- Front half of a tilting camera head on a small drone. It holds the camera module and shields its lens.
- Datum: the tilt axis, at mid-width. The rear half meets it in the upright plane through the axis, on an outline 16.6 mm wide and 18.4 mm high with 3.4 mm corners.
- Module: body 8.6 × 7.3 mm, from 3 mm ahead to 2 mm behind the axis; barrel 7.2 mm diameter to 8.4 mm ahead; lens 5.4 mm diameter, to 9.15 mm ahead.
- Tilt motor: 10 mm diameter, 4.6 to 8.2 mm left. Bearing: 4 mm diameter, 5.3 to 7.3 mm right.
- Two 1.4 mm thread-forming screws from behind: 5.2 right, 6.1 down; 1.9 left, 6.2 up. They reach 3 mm ahead of the axis.
- It swings between walls 18 mm apart. The right wall has a 9 mm opening round the axis.
- A fixed stop stands there, 8.7 to 11.7 mm right and up to 3.7 mm from the axis. Its two faces lie on lines from the axis: one runs straight back and faces up, the other runs 9.5 degrees forward of straight down and faces forward. The head must meet them at 90 degrees up and 120 down.
- 9 N finger push at the front edge.
- 100,000 a year.

The head parts on the tilt axis, so motor and bearing drop into half-round seats and are shut in by the rear half. All seats, bosses and the lens opening then draw along the lens axis, which suits injection moulding. PC-ABS gives a tough shell with 1 mm walls. A solid seat for the bearing is too heavy for them: it puts a block about 3.8 mm thick and 5.9 mm high ahead of the bearing, which sinks and may pull the seat out of round. So the seat is cored from the rear with a pocket 2 mm wide and 3.2 mm high, through its floor and on to the housing's inner face. Flanks of about 1.5 mm then carry the bearing. They are still half as thick again as the walls, because a taller pocket takes too much of the seat, so its roundness is to be measured on the first mouldings.

A round bezel of about 15.5 mm reaches 9.6 mm ahead of the axis. The lens ends at 9.15 mm, so a flat surface touches the bezel first. The 7.3 mm bore centres the barrel, and a 6 mm aperture leaves the lens clear.

Two bosses of about 3 mm have 1.1 mm pilots that go 0.5 mm deeper than the screws. A lug on the right side passes into the wall's opening and meets the stop at both ends. The push acts about 12 mm from the axis and the lug at 2.7 mm, so it takes 9 × 12 / 2.7 = 40 N. It is therefore a solid block moulded onto the housing.

The model, in FreeCAD:

```python
"""Camera front."""

import math

import FreeCAD as App
import Part
from FreeCAD import Vector

WALL = 1.0
TAP_L = 4
PILOT_D = 1.1
BOSS_D = 2.9
TIP_ROOM = 0.5
BEARING_D, BEARING_W = 4, 2  # 681X
CAMERA_W, CAMERA_R, CAMERA_FRONT = 16.6, 9.2, 6.9
BEZEL_D, BEZEL_Y, APERTURE_D, CAP_D = 15.6, 9.6, 6, 13
CAMERA_SCREWS, CAMERA_SEAT_Y = [(-5.2, -6.1), (1.9, 6.2)], 1.0
TILT_MOTOR_D = 10
TILT_MOTOR_X = (4.6, 8.2)
PIVOT_X = -7.3
SADDLE_POCKET_H = 3.2  # a little more than the pin's hole; the rest of the seat carries the bearing
LUG = [(0, 1.7), (0, 3.6), (-1.5, 3.3), (-2.75, 2.3), (-2, 1.7)]  # y, z from the tilt axis
LUG_X = 10.3


def block(x0, x1, y0, y1, z0, z1):
    return Part.makeBox(x1 - x0, y1 - y0, z1 - z0, Vector(x0, y0, z0))


def prism(corners, way):
    points = [Vector(*c) for c in corners]
    return Part.Face(Part.makePolygon(points + points[:1])).extrude(Vector(*way))


def along_y(x, z, y0, y1, d0, d1=None):
    """A round body along y, d0 across at y0 and d1 at y1."""
    base, way = Vector(x, y0, z), Vector(0, y1 - y0, 0)
    if d1:
        return Part.makeCone(d0 / 2, d1 / 2, abs(y1 - y0), base, way)
    return Part.makeCylinder(d0 / 2, abs(y1 - y0), base, way)


def along_x(y, z, x0, x1, d):
    return Part.makeCylinder(d / 2, abs(x1 - x0), Vector(x0, y, z), Vector(x1 - x0, 0, 0))


def rounded_rectangle(w, h, r, y):
    """A wire across the y axis, centred on it."""
    corners = []
    for start, sx, sz in [(0, 1, 1), (90, -1, 1), (180, -1, -1), (270, 1, -1)]:
        centre = Vector(sx * (w / 2 - r), y, sz * (h / 2 - r))
        angles = [math.radians(start + turn) for turn in (0, 45, 90)]
        corners.append([centre + Vector(r * math.cos(a), 0, r * math.sin(a)) for a in angles])
    edges = []
    for corner, following in zip(corners, corners[1:] + corners[:1]):
        edges.append(Part.Arc(*corner).toShape())
        edges.append(Part.makeLine(corner[2], following[0]))
    return Part.Wire(edges)


def tapered_block(x0, x1, h, length, taper):
    """A block from y = 0 towards the front, its four sides drawn in by the taper."""
    wires = []
    for y, inset in [(0, 0), (-length, length * math.tan(math.radians(taper)))]:
        a, b, c = x0 + inset, x1 - inset, h / 2 - inset
        wires.append(Part.makePolygon([Vector(a, y, -c), Vector(b, y, -c), Vector(b, y, c), Vector(a, y, c), Vector(a, y, -c)]))
    return Part.makeLoft(wires, True, True)


def camera_body(depth):
    """The housing's front, that far under its skin. It parts on the tilt axis."""
    reach = CAMERA_FRONT - depth
    inset = reach * math.tan(math.radians(1))
    w, h, r = CAMERA_W - 2 * depth, 2 * (CAMERA_R - depth), 3.4 - depth
    body = Part.makeLoft([rounded_rectangle(w, h, r, 0), rounded_rectangle(w - 2 * inset, h - 2 * inset, r - inset, -reach)], True, True)
    return body.makeFillet(2.9 - depth, [e for e in body.Edges if e.CenterOfMass.y < 0.01 - reach])


def camera_seats():
    """Seats of the tilt motor and of the pivot bearing, half in each housing half."""
    return [
        along_x(0, 0, TILT_MOTOR_X[0] - 0.1, 10, TILT_MOTOR_D + 0.1),
        along_x(0, 0, PIVOT_X - 0.05, PIVOT_X + BEARING_W + 0.05, BEARING_D + 0.1),
        along_x(0, 0, -10, -4, 3.0),
    ]


def bearing_saddle():
    end = PIVOT_X + BEARING_W
    saddle = tapered_block(end + 0.85 - 3.5, end + 0.85, BEARING_D + 1.9, 9, -0.7)
    # cored from the rear, from the bearing's inner end out to the housing's wall, so it doesn't sink
    return saddle.cut(tapered_block(end - 4, end, SADDLE_POCKET_H, 10, 0.7))


bezel = along_y(0, 0, -5.0, -BEZEL_Y, BEZEL_D + 0.3, BEZEL_D - 0.2)
bezel = bezel.makeFillet(0.35, [e for e in bezel.Edges if e.CenterOfMass.y < 0.01 - BEZEL_Y])
front = camera_body(0).fuse(bezel).removeSplitter()
front = front.cut([camera_body(WALL), along_y(0, 0, -5, 1.6 - BEZEL_Y, 12, 11.6), along_y(0, 0, 0.6 - BEZEL_Y, -11, CAP_D + 0.9)])
front = front.fuse(along_y(0, 0, 0.7 - BEZEL_Y, 0.2 - BEZEL_Y, CAP_D)).removeSplitter()  # the lens cap, with a groove round it
inside = camera_body(WALL / 2).fuse(along_y(0, 0, -3, 1.1 - BEZEL_Y, 13)).removeSplitter()
front = front.fuse(bearing_saddle().common(inside)).removeSplitter()
for x, z in CAMERA_SCREWS:
    boss = along_y(x, z, 0, -9, BOSS_D, BOSS_D + 0.3).common(inside)
    rib = block(x - 0.5, x + 0.5, -7, 0, *sorted((z, 1.6 * z))).common(inside)
    front = front.fuse([boss, rib]).removeSplitter()
    front = front.cut(along_y(x, z, 1, CAMERA_SEAT_Y - TAP_L - TIP_ROOM, PILOT_D))
lug = prism([(-LUG_X, y, z) for y, z in LUG], (LUG_X + PIVOT_X - 0.4, 0, 0))  # the lug that meets the end stops
front = front.fuse(lug).removeSplitter()
front = front.cut([*camera_seats(), along_y(0, 0, -5, -11, APERTURE_D), along_y(0, 0, -5, 1.2 - BEZEL_Y, 7.3)])

result = front.removeSplitter()
Part.show(result)
```
